The connector box on a robot's base holds a circuit board and 400 V motor wiring in a dusty mill. This part closes it from above and comes off for service.

- The box's rim is flat, 196 × 290 mm. Its corners are nearly square: the rounding takes only 9 mm off the 196 mm side and 3 mm off the 290 mm side.
- A soft rubber cord of 3 mm lies in a groove 2.4 deep, its middle 11.5 mm inside the rim's edge. Pressed flush, it pushes back with roughly 1.5 N per mm.
- Ten M4 threads, 4.5 mm inside the edge. From the middle of the rim: three on each 290 mm side, at 0 and ±100; two on each 196 mm side, at ±50.
- The cord must stay pressed between the screws.
- Hands touch the edges.
- 400 a year.

A flat plate is enough, because the groove is in the box. It is laser cut from S235, 4 mm thick, and tumbled so that no edge cuts a hand.

Thickness comes from the cord. Between screws 100 mm apart, take a strip 16 mm wide, simply supported, under 1.5 N/mm. At 4 mm it bows by 0.1 mm, and the cord is pressed by 0.6, so it stays shut. At 2 mm the same sum gives about 0.9, more than the cord is pressed.

The plate measures 200 × 294 mm and stands 2 mm over the rim on all four sides and 0.7 mm at its corners, which covers the joint and gives fingers a hold. The ten holes are 4.5 mm for the M4 screws. They lie outside the cord, so the screws need no seals of their own.

The lid is metal over 400 V wiring, so it must be earthed, and black paint all over would keep the screw heads off the steel. So the middle hole of one 290 mm side is masked on top for painting, which leaves a bare spot of 10 mm diameter, and a serrated washer for M4, 8 mm across, goes under that screw's head. The washer joins the lid to the screw, and the screw's thread joins it to the earthed box. This screw goes in without threadlocker, which could insulate it, and the box's designer is asked to keep the ten M4 threads free of paint. After service, the bare spot shows where the washer belongs.

CAD program (CadQuery, mm):

```python
"""Box lid, its underside at z = 0. The origin is at the middle of one 290 mm side of the box's rim, not at the rim's middle; X runs across to the other side."""

import cadquery as cq

BOX_L = 196
BOX_W = 290
LID_T = 4
LID_SCREW_INSET = 4.5
LID_SCREWS_AT = [(x, y) for x in (LID_SCREW_INSET, BOX_L - LID_SCREW_INSET) for y in (-100, 0, 100)] + [(BOX_L / 2 + x, side * (BOX_W / 2 - LID_SCREW_INSET)) for x in (-50, 50) for side in (-1, 1)]

lid = (
    cq.Workplane("XY")
    .center(BOX_L / 2, 0)
    .rect(BOX_L + 2 * 2, BOX_W + 2 * 2)
    .extrude(LID_T)
    .edges("|Z")
    .fillet(10)
    .faces(">Z")
    .workplane(origin=(0, 0, 0))
    .pushPoints(LID_SCREWS_AT)
    .hole(4.5)  # the one at (4.5, 0) is masked for painting, 10 across on top, for its earthing washer
)

result = lid
```
